Under the sliding deck of a pipetting machine, a saddle moves 4.5 mm forward and back on two short rails. Each rail needs a support on the base plate. Two per machine make 400 a year, and left and right should be the same part.

Datum: the base plate's top and the middle of the rail; y runs to the back.

- Rail: 12 mm wide, 95 mm long, four M3 screws at 25 mm pitch. Rail and carriage together are 13 mm high.
- Saddle: underside at 49 mm. A motor hangs 40 mm down from it, between the supports.
- The supports stand 160 mm apart. A cross plate, 8 mm thick, joins their front ends at y -48.
- The rails must run square to the machine's column, which is pinned to the same base plate.
- An M5x0.5 sensor screws sideways through the left support at y -37, height 18 mm. Its thread sets the sensing gap, and one lock nut keeps it.
- Load: 500 N down while tips are fitted, plus up to 228 N up or down from tilting, as the deck may be run out.

The saddle's underside is at 49 mm and the rail unit takes 13 mm, so the support is 36 mm high. The hanging motor then clears the base plate by 9 mm.

It is a solid bar of 6061-T6, 20 x 96 x 36 mm, milled and anodised. Stress hardly matters: (500 + 228) / (20 x 96) = 0.4 MPa. The width gives the rail a full seat and leaves 7.5 mm of metal on each side of the M5 threads.

Two M5 screws from below hold it against the tilting load. They have play in their holes, so a 5 mm dowel at the middle fixes the position. Once the cross plate joins both supports, the two dowels, 160 mm apart, square the supports to the column. The rails have no edge to lie against, and their M3 screws leave 0.25 mm of play each way: up to 0.5 mm of skew over the 75 mm between the outer screws. So each rail must be set parallel to its support's side with a dial gauge before its screws are tightened.

The front end has two M5 threads for the cross plate, at heights 9 and 27 mm. The sensor's hole, tapped M5x0.5, crosses between them at mid-height, with 4 mm of metal to each.

That hole is in every piece. On the right it stays empty, but there is only one part to make and stock.

The model, in CadQuery:

```python
"""Riser."""

import cadquery as cq

FOOT_H = 4
PLINTH_T = 15
FLOOR = FOOT_H + PLINTH_T
PLATE = 12
DOWEL_D = 5
DOWEL_FREE = DOWEL_D + 0.02
CROSS_GUIDE_H, CROSS_GUIDE_PITCH, CROSS_GUIDE_HOLES, CROSS_GUIDE_TOP = 8, 25, 4, 13
DECK_GUIDE_TOP = 14
RAIL_SINK = 4.5
SENSOR_D = 5
DECK_Z = 84
CHANNEL_DEPTH = 9
DECK_RAIL_Z = DECK_Z + CHANNEL_DEPTH
CAR_SEAT_DEPTH = 1
SADDLE_TOP = DECK_RAIL_Z - DECK_GUIDE_TOP + CAR_SEAT_DEPTH
RISER_W, RISER_L, RISER_TOP = 20, 96, SADDLE_TOP - PLATE - CROSS_GUIDE_TOP
CROSS_T = 8
PITCH = {3: 0.5, 5: 0.8}
DRILL_POINT = 0.3


def tap_depth(d, length, grip):
    """Tapped holes, 1.5 pitches deeper than the screws reach."""
    return length + 1.5 * PITCH[d] - grip


riser = cq.Workplane("XY").box(RISER_W, RISER_L, RISER_TOP - FLOOR, centered=(True, True, False))

# Riser screws
riser = (
    riser.faces("<Z").workplane(origin=(0, 0, 0))
    .pushPoints([(0, -24), (0, 24)])
    .hole(5, tap_depth(5, 20, FLOOR - (FOOT_H + 6)))
)

# Cross rail screws
riser = (
    riser.faces(">Z").workplane(origin=(0, 0, 0))
    .rarray(1, CROSS_GUIDE_PITCH, 1, CROSS_GUIDE_HOLES)
    .hole(3, tap_depth(3, 8, CROSS_GUIDE_H - RAIL_SINK))
)

# Cross plate screws
riser = (
    riser.faces("<Y").workplane(origin=(0, 0, 0))
    .pushPoints([(0, 28 - FLOOR), (0, 46 - FLOOR)])
    .hole(5, tap_depth(5, 16, CROSS_T))
)

# Dowel hole; it goes 1 past the pin, and ends in the drill's point
dowel_depth = 8 + 1
dowel_hole = (
    cq.Workplane("XZ")
    .polyline([
        (0, 0),
        (DOWEL_FREE / 2, 0),
        (DOWEL_FREE / 2, dowel_depth),
        (0, dowel_depth + DRILL_POINT * DOWEL_FREE),
    ])
    .close()
    .revolve(360, (0, 0, 0), (0, 1, 0))
)
riser = riser.cut(dowel_hole)

# Sensor hole
riser = (
    riser.faces(">X").workplane(origin=(0, 0, 0))
    .pushPoints([(-37, 37 - FLOOR)])
    .hole(SENSOR_D)
)

result = riser
```
